A laptop, a lit sign and two small arms, about 8 kg with their frame, stand on an indoor robot's deck, and this part is the base of their frame; one is made a year. From its centre, x across and y aft, M5 screws go down into the deck at (±100, ±70) mm. Two upright boards, 15 mm thick, 184 mm long and 310 mm over their outsides, stand on it, each held by two 4 mm wood screws at y ±55 from below. Cables rise at (60, 40) through a deck bushing whose flange is 23 mm across and stands 1.6 mm proud. On top sit a voltage regulator, with 4.2 mm tapping screws at (−95, −12) and (−9, −12), and a circuit board, with 2.9 mm ones at x 17 and 103, y −51 and 3.

The uprights must not rack when the robot starts, stops or turns. Fore and aft their own length makes them stiff, and the screws keep them from sliding and lifting, since the grooves are open at both ends. Sideways each is held by its groove, 4 mm deep and 15.2 mm wide. The grooves set the width: 340 mm leaves a shoulder of about 15 mm outside each groove. The length matches the uprights' 184 mm.

Plywood of 15 mm suits a single piece that has to take wood screws. It leaves 11 mm under the grooves, and pilots for regulator and circuit board can go 11.5 mm deep without breaking through to the deck. A metal plate would need threads or nuts at all six of those points.

The board lies flat on the deck, so the uprights' screws are countersunk from below. The cable hole is 24 mm and drops over the bushing's flange. Grooves and holes are routed from the top in one clamping, only the countersinks need the board turned over, and black paint seals it.

The part in CadQuery (millimetres):

```python
"""Bottom board."""

import cadquery as cq

CLEAR = {2: 2.4, 3: 3.4, 4: 4.5, 5: 5.5, 6: 6.6}
WOOD_SINK = 8
HARNESS_AT = (60, 40)
CABLE_HOLE = 24
PLY = 15
PLATFORM_HALF, PLATFORM_L, BOTTOM_W = 155, 184, 340
HOUSING_DEPTH = 4  # grooves that take the boards' ends
SIDE_X = PLATFORM_HALF - PLY / 2
SIDE_SCREW_Y = (-55, 55)
PLATFORM_BOLTS = [(x, y) for x in (-100, 100) for y in (-70, 70)]
REGULATOR_AT = (-52, -12)
REGULATOR_LUGS = 86
LIGHT_BOARD = ((96, 64), (86, 54), (60, -24))


def board_holes(board):
    return [(sx * board[1][0] / 2, sy * board[1][1] / 2) for sx in (-1, 1) for sy in (-1, 1)]


def board_posts(board):
    return [(board[2][0] + x, board[2][1] + y) for x, y in board_holes(board)]


def regulator_screws():
    return [(REGULATOR_AT[0] + s * REGULATOR_LUGS / 2, REGULATOR_AT[1]) for s in (-1, 1)]


def side_screws():
    return [(s * SIDE_X, y) for s in (-1, 1) for y in SIDE_SCREW_Y]


FACE_PILOT_DEPTH = 11.5

board = (
    cq.Workplane("XY")
    .box(BOTTOM_W, PLATFORM_L, PLY, centered=(True, True, False))
    .faces(">Z")
    .workplane(origin=(0, 0, PLY))
    .pushPoints([(s * SIDE_X, 0) for s in (-1, 1)])
    .rect(PLY + 0.2, PLATFORM_L)
    .cutBlind(-HOUSING_DEPTH)
    .faces("<Z")
    .workplane(origin=(0, 0, 0))
    .pushPoints(side_screws())
    .cskHole(CLEAR[4], WOOD_SINK, 90)
    .faces(">Z")
    .workplane(origin=(0, 0, PLY))
    .pushPoints(PLATFORM_BOLTS)
    .hole(CLEAR[5])
    .pushPoints([HARNESS_AT])
    .hole(CABLE_HOLE)
    .pushPoints(regulator_screws())
    .hole(2.8, FACE_PILOT_DEPTH)
    .pushPoints(board_posts(LIGHT_BOARD))
    .hole(2, FACE_PILOT_DEPTH)
)

result = board
```
